This is the body of an upright welding gun at the end of its arm. The datum is the gun's axis, at the arm's mid-height. The arm is a tube, 60 wide and 110 high, and comes from -x. A plate that carries the air cylinder begins at +74; a floor plate that carries the ram's guide ends at -76. Two round struts of 40 mm, for the operator's grip, land on the +x side at heights -56 and +6.

Inside, a yoke slides up and down through 105 mm. It fills x from -20 to 42 and y from -20 to 20, and must not touch anything. The cylinder pushes its plate up with 6,000 N, and the arm holds the body down. Spatter should be kept off the yoke. Sixty a year.

Everything here is welded to the outside of something that must be hollow, so a piece of square tube does the job: 100 x 100 x 6 in S355, sawn to 150 mm, the distance between the two plates.

The yoke decides the section. It reaches 42 mm to one side, and this tube is 44 from axis to wall inside, which leaves 2 mm. An 8 mm wall in the same tube would touch it. So may the bead that welded tube has inside along its seam: turn the seam to a y side before welding, where the yoke leaves 24 mm.

The load is small for the section: 6,000 N over about 2,200 mm2 is under 3 MPa. What matters more is that a closed tube does not twist when the operator pulls on the grip. Its flat sides take the arm and the struts without coping, and they shield the yoke from spatter. There are no holes, so the saw is the only machine it sees before welding.

The part in build123d (millimetres):

```python
"""Gun block. z = 0 is its lower end, 76 below the arm's mid-height; BLOCK_Z and BLOCK_TOP are heights above the floor."""

from build123d import *

CUT = Mode.SUBTRACT
BLOCK = 100
BLOCK_WALL = 6
BLOCK_Z = 1464
BLOCK_TOP = 1614


def pad(plane, width, height, radius, length, mode=Mode.ADD):
    """A rounded rectangle, extruded."""
    with BuildSketch(plane) as outline:
        RectangleRounded(width, height, radius)
    extrude(outline.sketch, amount=length, dir=plane.z_dir, mode=mode)


def tube_radius(wall):
    return 1.6 * wall


def box_tube(plane, width, height, wall, length):
    pad(plane, width, height, tube_radius(wall), length)
    pad(plane, width - 2 * wall, height - 2 * wall, tube_radius(wall) - wall, length, CUT)


with BuildPart() as tube:
    box_tube(Plane.XY, BLOCK, BLOCK, BLOCK_WALL, BLOCK_TOP - BLOCK_Z)

result = tube.part
```
